Fingers turn this piece to focus a pyrometer, and it shades the lens from stray light. It fits on the front of a lens slide. From the slide's flange, 36.5 mm across, an M30 x 0.75 male thread runs forward from 1.5 to 6.5 mm, where the slide ends. The lens, 17 mm clear, lies 12 mm behind the flange's face. A protective window with a 24 mm head must pass through from the front and screw into the slide. The hand turns it both ways, and somebody may lean on its front edge with 50 N. It works in dusty air up to 60 °C; yearly need, 600.

A hand grip and a hood can be one turned ring. It is 6061, anodised black against reflections, 37 mm in diameter and 15 mm long, so it stands just proud of the flange behind it. In air at 60 °C the ring is at least as hot, and metal can burn fingers that hold it for 10 s from about 55 °C. Bare fingers therefore cannot focus it safely in the hottest air: above 50 °C it must be turned with heat-insulating gloves, and the instructions must say so.

The M30 x 0.75 thread starts at the rear face, which tightens against the flange. It ends in a relief groove, and the shoulder beyond that is at 8 mm, 1.5 mm past the slide's end, so the ring cannot bottom before it seats. Because the hand turns it both ways, the thread is assembled with thread-locker.

The opening is 26 mm, which passes the 24 mm window head with 1 mm all round and stays clear of the lens's 17 mm beam. From there it flares to 31 mm at the front. That leaves a 3 mm rim, rounded outside to 1 mm, to take the 50 N.

CAD program (build123d, mm):

```python
"""Focus ring."""

from collections import namedtuple
from build123d import *

Groove = namedtuple("Groove", "d start width")
FINE_RELIEF = 1.5
RING_M = 30
RING_D, RING_L = 37, 15
RING_FLOOR, HOOD_D = 8, 26
RING_OUT = [(RING_D, 0, "C", 0.3), (RING_D, RING_L, "R", 1)]
RING_IN = [(RING_M, 0), (RING_M, RING_FLOOR), (HOOD_D, RING_FLOOR), (HOOD_D, RING_FLOOR + 1), (HOOD_D + 5, RING_L)]
RING_RELIEF = Groove(RING_M + 0.3, RING_FLOOR - FINE_RELIEF, FINE_RELIEF)


def half_section(outside, inside):
    corners = outside + inside[::-1]
    with BuildSketch() as sketch:
        Polygon(*[(d / 2, z) for d, z, *_ in corners], align=None)
        for d, z, kind, size in (c for c in corners if len(c) == 4):
            (chamfer if kind == "C" else fillet)(sketch.vertices().sort_by_distance((d / 2, z))[0], size)
    return Plane.XZ * sketch.face()


def cut_grooves(*grooves, inside=False):
    for d, z, width in grooves:
        large, small = (d, 0) if inside else (2 * d, d)
        revolve(half_section([(large, z), (large, z + width)], [(small, z), (small, z + width)]), Axis.Z, mode=Mode.SUBTRACT)


with BuildPart() as ring:
    revolve(half_section(RING_OUT, RING_IN), Axis.Z)
    cut_grooves(RING_RELIEF, inside=True)

result = ring.part
```
